A robot's ornamental arm is posed by hand and has to stay where it is put. It turns on a 12 mm steel sleeve that passes through the painted body skin, and a spring washer inside pulls the arm towards the skin with 230 N when squeezed by 1 mm. We need the piece between arm and skin, which keeps their faces 6 mm apart and gives a steady drag. The arm's flat face round the sleeve is 61 mm across; the arm weighs 0.2 kg, with its centre about 100 mm from the sleeve. Visitors will turn it, indoors, with no oil. Each robot has two, which makes 100 a year.

The arm's weight asks for 0.2 × 9.81 × 0.1 = 0.2 N m. A plain ring, 44 mm outside and 12.5 mm inside, rubs at a mean radius of 14 mm; with a friction of about 0.2 it gives 0.2 × 230 × 0.014 = 0.65 N m, three times the need, and still slips by hand.

Acetal runs dry against paint without scoring it and doesn't stick after a long rest. The outside stays well within the arm's flat face.

The ring is turned, not cut from sheet, because its 6 mm thickness sets the spring's squeeze: 0.1 mm too thick adds a tenth to the force. The 12.5 mm bore is loose on the sleeve, which alone guides the arm.

CAD program (build123d, mm):

```python
"""Shoulder washer."""

from build123d import *

ARM_GAP = 6


def outline(points, plane=Plane.XY):
    """A sketch through corners (u, v), or (u, v, radius) where they are rounded."""
    with BuildSketch(plane) as sketch:
        corners = [p[:2] for p in points]
        area = sum(a[0] * b[1] - a[1] * b[0] for a, b in zip(corners, corners[1:] + corners[:1]))
        Polygon(*(corners if area > 0 else corners[::-1]), align=None)
        for u, v, r in (p for p in points if len(p) > 2 and p[2]):
            fillet(sketch.vertices().sort_by_distance((u, v, 0))[0], r)
    return sketch.sketch


def turned(profile, mode=Mode.ADD):
    """A profile of (diameter, z), turned about z."""
    revolve(outline([(d / 2, *rest) for d, *rest in profile], Plane.XZ), Axis.Z, mode=mode)


SHOULDER_WASHER = (12.5, 44)


def make_ring(bore, outside, z0, z1):
    with BuildPart() as ring:
        turned([(bore, z0), (outside, z0), (outside, z1), (bore, z1)])
    return ring.part


result = make_ring(*SHOULDER_WASHER, 0, ARM_GAP)
```
